Each arm of a folding drone turns on one of these, six to a frame and 1,200 a year.

- Two fixed cheeks, each 3.9 mm thick, measure 38 mm over their outsides. Two ears of the arm, each 4.5 mm thick and 30 mm over their outsides, stand between them.
- All four bores are reamed to 6.00 mm.
- In a 2 g pull-up the ears push on the part with 4 kN, shared equally, and the cheeks hold it.
- The arm swings 92° by hand, a few times a day.
- The part must not squeeze the cheeks together, or the arm would bind.
- It must come out with hand tools. Both outer sides are free.
- It works outdoors, in vibration.

Bending decides the material. Each ear pushes with 2 kN, and the middle of an ear is 4.3 mm from the middle of its cheek. That makes 8.6 N·m on a 6 mm shank, or about 410 MPa. Mild steel would bend, so I turn the pin from 42CrMo4, quenched and tempered, which yields near 800 MPa. It is nickel plated against rust.

The shank is 5.96 mm before plating and solid where it bends most. It is 38.2 mm long, 0.2 mm more than the cheeks measure. An M4 nut therefore seats on the pin's shoulder and can be tight while the arm stays free. A 3 mm neck behind the thread lets the nut reach that shoulder. A plain nut could shake loose and let the pin walk out, so it goes on with medium-strength threadlocker, which a hand spanner can still break.

The other end has an 8 mm head, 2 mm high. A socket for a 3 mm hexagon key holds the pin still while the nut is turned.

CAD program (CadQuery, mm):

```python
"""Fold pin."""

import math

import cadquery as cq

LEAD_IN, PIN_LEAD_IN = 0.5, 0.3
M4 = 4
PIN_PLAY = 0.04  # turned pins in reamed holes, before plating
KEY, KEY_DEPTH, KEY_DRILLED = 3, 2.2, 3  # socket for a 3 mm hexagon key
BLOCK_W = 38
PIN_D, PIN_HEAD_D, PIN_HEAD_T = 6, 8, 2
STUD_L, STUD_RELIEF, STUD_NECK = 4.5, 1.1, 3
END_PLAY = 0.2

PIN_L = BLOCK_W + END_PLAY


def keyed(blank, end):
    """A pin with a hexagon socket in the end face at this place."""
    face = cq.Workplane("XY", origin=end)
    drilled = face.circle(KEY / 2).extrude(KEY_DRILLED)
    socket = face.polygon(6, KEY / math.cos(math.pi / 6)).extrude(KEY_DEPTH)
    return blank.cut(drilled).cut(socket)


shank, head, tip = (PIN_D - PIN_PLAY) / 2, PIN_HEAD_D / 2, PIN_L + STUD_L
stud = [
    (STUD_NECK / 2, PIN_L),
    (STUD_NECK / 2, PIN_L + STUD_RELIEF),
    (M4 / 2, PIN_L + STUD_RELIEF),
    (M4 / 2, tip - LEAD_IN),
    (M4 / 2 - LEAD_IN, tip),
    (0, tip),
]
pin = (
    cq.Workplane("XZ")
    .polyline([
        (0, -PIN_HEAD_T),
        (head - LEAD_IN, -PIN_HEAD_T),
        (head, -PIN_HEAD_T + LEAD_IN),
        (head, 0),
        (shank, 0),
        (shank, PIN_L - PIN_LEAD_IN),
        (shank - PIN_LEAD_IN, PIN_L),
        *stud,
    ])
    .close()
    .revolve(360, (0, 0, 0), (0, 1, 0))
)

result = keyed(pin, (0, 0, -PIN_HEAD_T))
```
